Design the block that joins the platform of an ankle rehabilitation robot to the cup of its central ball joint. Seen from the ball's centre, the cup's top face is 12 mm up and 56 mm across, with M4 threads on a 47 mm circle at 55°, 145°, 235° and 315°. A 38 mm bronze seat stands out of the cup to 19 mm and passes the patient's weight down to the ball. The platform's underside is at 38 mm, with a 20 mm centre bore and holes for M5 screws from above on a 40 mm circle at 0°, 90°, 180° and 260°. The joint brings 1,000 N upward and 1.5 kN sideways at the ball's centre. The cup is screwed on before the platform. Three a year, indoors.

Between cup and platform there are 26 mm to fill. The bronze seat spreads 1,000 N over about 1,000 mm², or 1 MPa, so aluminium 6061 is ample and keeps the moving platform light.

A recess, 38 mm wide and 7 mm deep, takes the seat's top and holds it down on the ball. A spigot of 20 x 3 mm centres the block in the platform. Both are turned, with a 62 mm rim that covers the cup.

The cup's M4 screws enter from above and are sunk 9 mm deep, so the platform lies flat over their heads. The four M5 threads are blind: 13.5 mm of drilling leaves 5.5 mm above the recess.

Sideways, 1.5 kN × 38 mm = 57 N m tries to tip the block, about 630 N on the farthest M5 screw. The one hole at 260° lets the block go on in a single position.

CAD program (FreeCAD, mm):

```python
"""Pivot boss. z = 0 is the cup's top face, 12 mm above the ball's centre, and z points up to the platform."""

import math
import FreeCAD as App
import Part
from FreeCAD import Vector


def polar(radius, angle):
    return (radius * math.cos(math.radians(angle)), radius * math.sin(math.radians(angle)))


def swung(spots, angles):
    """The spots, turned about the origin by each of the angles."""
    return [polar(math.hypot(x, y), math.degrees(math.atan2(y, x)) + a) for a in angles for x, y in spots]


PITCH = {3: 0.5, 4: 0.7, 5: 0.8, 6: 1, 8: 1.25, 10: 1.5, 12: 1.75}
CLEAR = {3: 3.4, 4: 4.5, 5: 5.5, 6: 6.6, 8: 9, 10: 10.5}

SLIP = 0.04  # spigots
EDGE = 0.5  # chamfer of edges and lead-ins
PILOT_D, PILOT_L = 20, 3  # spigot in the middle of the platform
PLATFORM_Z = 327
PIVOT_Z = 289
CUP_TOP = 12
PIVOT_SEAT_D = 38
PIVOT_SEAT_TOP = 19
BOSS_D, CLOCKED = 62, (0, 90, 180, 260)  # one screw stands out of step, so cup and boss go on one way only
BOSS_SCREW_SPOTS, CUP_SCREW_SPOTS = swung([(20, 0)], CLOCKED), swung([polar(23.5, 55)], CLOCKED)


def section(*corners):
    """The corners as (diameter, z, chamfer), with their chamfers cut."""
    spots = [Vector(c[0] / 2, 0, c[1]) for c in corners]
    out = []
    for k, (here, corner) in enumerate(zip(spots, corners)):
        if len(corner) > 2:
            for other in (spots[k - 1], spots[(k + 1) % len(spots)]):
                out.append(here + (other - here).normalize() * corner[2])
        else:
            out.append(here)
    return out


BOSS_H, BOSS_RECESS = PLATFORM_Z - PIVOT_Z - CUP_TOP, PIVOT_SEAT_TOP - CUP_TOP
BOSS = section(
    (PIVOT_SEAT_D, 0, EDGE), (BOSS_D, 0, 1), (BOSS_D, BOSS_H, EDGE), (PILOT_D - SLIP, BOSS_H), (PILOT_D - SLIP, BOSS_H + PILOT_L, EDGE), (0, BOSS_H + PILOT_L),
    (0, BOSS_RECESS), (PIVOT_SEAT_D, BOSS_RECESS))


def drill(body, z, spots, d, depth, tap=False, bore=None):
    """A pattern of holes that go down from height z."""
    sizes = [(d, depth)]
    if tap:
        # a blind thread has room below it
        sizes.append((round(d - PITCH[d], 2), depth + 2.5 * PITCH[d]))
    if bore:
        sizes.append(bore)  # counterbore: diameter, depth
    for x, y in spots:
        for diameter, length in sizes:
            body = body.cut(Part.makeCylinder(diameter / 2, length, Vector(x, y, z - length)))
    return body


def turned(corners):
    half = Part.Face(Part.makePolygon(corners + corners[:1]))
    return half.revolve(Vector(0, 0, 0), Vector(0, 0, 1), 360)


boss = turned(BOSS)
boss = drill(boss, BOSS_H, BOSS_SCREW_SPOTS, 5, 11.5, tap=True)
boss = drill(boss, BOSS_H, CUP_SCREW_SPOTS, CLEAR[4], BOSS_H, bore=(8, 9))

result = boss
Part.show(result)
```
